Each track of our dumper is kept tight by a hydraulic cylinder that pushes against a stud on the frame. The two studs lie on one line across the machine, and I want a member between them inside the frame.

The frame's side plates are 15 mm thick, with inner faces 898 mm apart. Each stud is 100 mm in diameter, passes through its plate and sticks 90 mm into the frame.

The cylinder pushes with up to 157 kN at right angles to the stud, 96 mm outside the plate's inner face. A 15 mm plate alone would flex under that. Usually both sides push the same way together. One per machine, 40 machines a year.

Each stud tries to tilt in its side plate, with 157 kN × 96 mm = 15.1 kNm. Both tilt the same way, so a beam from plate to plate lets one moment balance the other, and the plates are spared.

A round tube suits it, because the inner ends of the studs can disappear inside. A bore of 100.3 mm passes over a 100 mm stud and leaves it almost no room to tilt. A tube of 114.3 × 7 mm has that bore only nominally: a rolled tube's outside diameter can be off by 1%, or 1.1 mm, and that alone puts the bore anywhere from 99.2 to 101.4 mm. So I take 114.3 × 10 mm and have it bored to 100.3 mm for 95 mm from each end, 5 mm deeper than the studs reach.

The bored ends keep a wall of 7 mm, and a section modulus of 59.7 cm³. If the plates took nothing at all, the tube would see 15.1 / 59.7, or 253 MPa, at the highest push. With its outside 1.1 mm under size, that becomes 15.1 / 54.6, or 277 MPa. S355 bears that, and in practice the plates take a share.

It is sawn square to 898 mm, bored from both ends, set between the side plates and welded round both ends.

The part in OpenSCAD (millimetres):

```openscad
// Anchor tube. Ties the anchors of both tension cylinders.

$fn = 192;

FRAME_X = 464;
FRAME_T = 15;
FRAME_IN = FRAME_X - FRAME_T;
ANCHOR_TUBE = [114.3, 10];  // outer diameter, wall
STUD_BORE = 100.3;  // bored from each end, since a rolled tube's own bore is too uncertain for the studs
STUD_BORE_L = 95;
eps = 0.01;

difference() {
    cylinder(d = ANCHOR_TUBE[0], h = 2 * FRAME_IN);

    translate([0, 0, -eps])
        cylinder(d = ANCHOR_TUBE[0] - 2 * ANCHOR_TUBE[1], h = 2 * FRAME_IN + 2 * eps);

    for (z = [-eps, 2 * FRAME_IN - STUD_BORE_L])
        translate([0, 0, z])
            cylinder(d = STUD_BORE, h = STUD_BORE_L + eps);
}
```
